A hollow 20 mm spindle carries the front half of a robot's forearm and turns in ball bearings. Something must stop it sliding out forward when the forearm points down; about 1 kg hangs on it, so 10 N.

Measure rearward from the rear face of the back bearing, a 6804 of 20 x 32 x 7 mm. Its inner ring is 23.8 mm outside, and its outer ring stands still. The housing bore behind it is 32.6 mm. A motor's centring boss begins at 12 mm. At 5 mm an M3 set screw stands radially in a threaded insert in the spindle, clamps the motor's shaft and ends 14 mm from the axis. One is needed, and it must come off with a hex key.

The set screw is already there, so I let it hold the collar too. The ring slips over the spindle with a 20.3 mm bore, and a 3.2 mm radial hole takes the screw's outer end. The 10 N then presses on about 10 mm² of plastic, roughly 1 MPa, so a PETG print is ample.

The collar is 10 mm long, which puts the screw in its middle and leaves 2 mm to the motor's boss. It is 27 mm outside and so turns freely in the housing. Toward the bearing the full diameter stops 0.8 mm short. Only a 23.5 mm land goes on to touch the inner ring, so the collar never rubs on the still outer one. A chamfer at the mouth of the bore helps it over the spindle. It prints flat, without supports.

The model, in FreeCAD:

```python
"""Roll collar. x runs forward along the spindle's axis; the back bearing's rear face lies at x = -21."""

import FreeCAD as App
import Part
from FreeCAD import Vector

FORK_ROLL = -79
B6804 = (20, 32, 7)
ROLL_BEARINGS = (-21, 20)                 # rear faces
COLLAR_D = 27
COLLAR_L = 10
ROLL_LAND_D = 23.5
ALONG_X = App.Placement(Vector(0, 0, 0), App.Rotation(Vector(0, 1, 0), 90))
COLLAR_AT = App.Placement(Vector(ROLL_BEARINGS[0] - COLLAR_L / 2, 0, 0),
                          App.Rotation(Vector(1, 0, 0), 180 - FORK_ROLL))      # z toward the collar's screw


def peg(d, z0, z1):
    return Part.makeCylinder(d / 2, abs(z1 - z0), Vector(0, 0, min(z0, z1)))


def taper(d0, d1, z0, z1):
    """A cone of d0 at z0 and d1 at z1."""
    low, high = (d0, d1) if z0 < z1 else (d1, d0)
    return Part.makeCone(low / 2, high / 2, abs(z1 - z0), Vector(0, 0, min(z0, z1)))


def seat(shape, d, mouth, floor, lead=0.4):
    """A bore with a lead-in chamfer."""
    shape = shape.cut(peg(d, mouth, floor))
    return shape.cut(taper(d + 2 * lead, d, mouth, mouth + (lead if floor > mouth else -lead)))


rear = ROLL_BEARINGS[0] - COLLAR_L
collar = peg(COLLAR_D, rear, ROLL_BEARINGS[0] - 0.8)
collar = collar.fuse(peg(ROLL_LAND_D, rear, ROLL_BEARINGS[0])).removeSplitter()
collar = seat(collar, B6804[0] + 0.3, ROLL_BEARINGS[0], rear)
collar = collar.transformed(ALONG_X.toMatrix())
collar = collar.cut(peg(3.2, 0, COLLAR_D).transformed(COLLAR_AT.toMatrix()))

result = collar.removeSplitter()
Part.show(result)
```
